A robot's forearm eye turns on sealed bearings whose inner ring, 17 mm bore and 19.9 mm across, must be held exactly 11 mm from the elbow block's flat face while a 17 mm bolt clamps the stack with 14 kN. Counted from the ring's face toward the block, the eye surrounds the gap with a recess 24 mm across and 2.5 mm deep, then a hole of 22.6 mm up to 7 mm; the eye moves, and the part that fills the gap does not. Fitters work overhead, so nothing may drop out or slip off centre before the bolt is in; 160 a year.

A plain ring would do the clamping, but it would fall out of the eye before the bolt arrives. So this one has a rim, 23.4 mm across, that lies in the eye's recess and can't pass the 22.6 mm hole. Once the bearings are in, it is captive. The 22 mm body stays within 0.3 mm of centre, close enough for the bolt to find its way.

With the bolt in, there is 0.3 mm of air all round, so the moving eye never rubs on it. A nose 19.8 mm across and 0.3 mm high touches only the inner ring and keeps the rim off the seal.

The nose is the smallest section: 78 mm² under 14 kN, about 180 MPa. That asks for 42CrMo4. The part is turned, reamed to 17.1 mm, parted off and faced to 11 mm, because its length sets the forearm's place. A small chamfer breaks the edge at the block's end.

The model, in build123d:

```python
"""Elbow spacer."""

from build123d import *

TUBE_Z = 135
ROD_Z = 183
ELBOW_FLAT = 32
ROD_BEARING = (10, 19, 5, 12.9)
ELBOW_LIP = (24, 2.5, 22.6)
SPACER_PLAY, SPACER_LEAD = 0.3, 0.3  # all round a spacer in its lip; its lead-in
PAIR = ROD_BEARING[2]  # half the width of a pair of bearings
ELBOW_SEAT_Z = TUBE_Z + ELBOW_FLAT
ELBOW_SPACER = (17.1, 19.8, ROD_Z - PAIR - ELBOW_SEAT_Z)


def half_section(profile):
    """Points (radius, z) as a face to revolve about z."""
    with BuildSketch(Plane.XZ) as shape:
        with BuildLine():
            Polyline(profile, close=True)
        make_face()
    return shape.sketch


def spacer_profile(bore, nose, length, lip):
    """z = 0 bears on the inner ring. The rim lies free in the eye's recess, and the lip centres the body until the bolt is in."""
    rim, rim_end, body = lip[0] / 2 - SPACER_PLAY, lip[1] - SPACER_PLAY, lip[2] / 2 - SPACER_PLAY
    return [(bore / 2, 0), (nose / 2, 0), (nose / 2, SPACER_PLAY), (rim, SPACER_PLAY), (rim, rim_end), (body, rim_end),
            (body, length - SPACER_LEAD), (body - SPACER_LEAD, length), (bore / 2, length)]


def captive_spacer(*sizes):
    with BuildPart() as part:
        revolve(half_section(spacer_profile(*sizes)))
    return part.part


result = captive_spacer(*ELBOW_SPACER, ELBOW_LIP)
```
